- Spaces and joins the two hanger arms of a facade robot. The same piece serves in four places: as the pivot of the swinging head, twice as the core of a rubber buffer, and as the anchorage of the safety line.
- The arms are 5 thick, with 101 between their inner faces and holes of 12.2.
- The pivot runs in plastic bushes with a 16.1 bore. The buffers have a 16 bore.
- M8 bolts come from outside. At two places they are 40 long and pass a 2 washer and a 20.5 spacer before the arm; at the other two they are 20 long, with the washer alone.
- Worst load: the safety line catches the robot with 3,000 N at mid-length.
- Outdoors and wet. 200 a year.

The safety line sets the strength and the bushes set the size. At 15.95 mm, 3,000 × 101 / 4 = 75,750 N mm on 398 mm³ gives 190 MPa, just under the 205 of stainless 304. That material also stands the wet without a coating that the bushes would wear.

The body is 101 mm between shoulders. It is ground, and runs in the bushes with 0.15 mm of play.

Each end has a 12 mm spigot, which carries the load in the arm so that the bolt only clamps. It is 4.5 mm long in a 5 mm arm: the washer or spacer presses the arm against the shoulder and never lands on the spigot.

The M8 threads are 20 mm deep. The long bolts enter by 17 mm and the short ones by 17.5, so neither bottoms. Turning gives spigots, shoulders and threads on one axis.

CAD program (FreeCAD, mm):

```python
"""Tie rod. One is the head's pivot, two carry its buffers, one takes the safety line. Their spigots sit in the arms."""

import FreeCAD as App
import Part
from FreeCAD import Vector

Z = Vector(0, 0, 1)
PITCH = {3: 0.5, 4: 0.7, 5: 0.8, 6: 1, 8: 1.25, 10: 1.5, 12: 1.75}  # ISO metric coarse
LEAD_IN = 0.5
RUNNING = 0.05
TUBE_W = 20
INNER_RAIL_X = 66
INNER_GAP = 2 * INNER_RAIL_X - TUBE_W
ARM_T = 5
HANGER_PLAY = 0.5  # between each arm and the frame rail outside it; the 20.5 spacers pass through the rail and across this gap
ARM_X = INNER_GAP / 2 - HANGER_PLAY - ARM_T  # inner face
TIE_D, TIE_L, TIE_THREAD = 16, 2 * ARM_X, 20
TIE_SPIGOT, TIE_SPIGOT_L, TIE_BOLT = 12, ARM_T - 0.5, 8


def drill(body, point, axis, d, depth):
    """A hole into the work from point, against axis."""
    return body.cut(Part.makeCylinder(d / 2, depth, point, -axis))


def tap(body, point, axis, d, depth, pitch=None):
    """A blind thread, drilled three pitches deeper."""
    pitch = pitch or PITCH[d]
    body = drill(body, point, axis, d, depth)
    return drill(body, point, axis, d - pitch, depth + 3 * pitch)


def revolved(profile):
    """A round body from its half section (r, z)."""
    points = [Vector(x, 0, z) for x, z in profile]
    face = Part.Face(Part.makePolygon(points + points[:1]))
    return face.revolve(Vector(0, 0, 0), Z, 360)


r, spigot, c = (TIE_D - RUNNING) / 2, TIE_SPIGOT / 2, LEAD_IN
end = [(0, -TIE_SPIGOT_L), (spigot - c, -TIE_SPIGOT_L), (spigot, c - TIE_SPIGOT_L), (spigot, 0), (r - c, 0), (r, c)]
p = revolved(end + [(x, TIE_L - z) for x, z in reversed(end)])
p = tap(p, Vector(0, 0, TIE_L + TIE_SPIGOT_L), Z, TIE_BOLT, TIE_THREAD)
p = tap(p, Vector(0, 0, -TIE_SPIGOT_L), -Z, TIE_BOLT, TIE_THREAD)

result = p
Part.show(result)
```
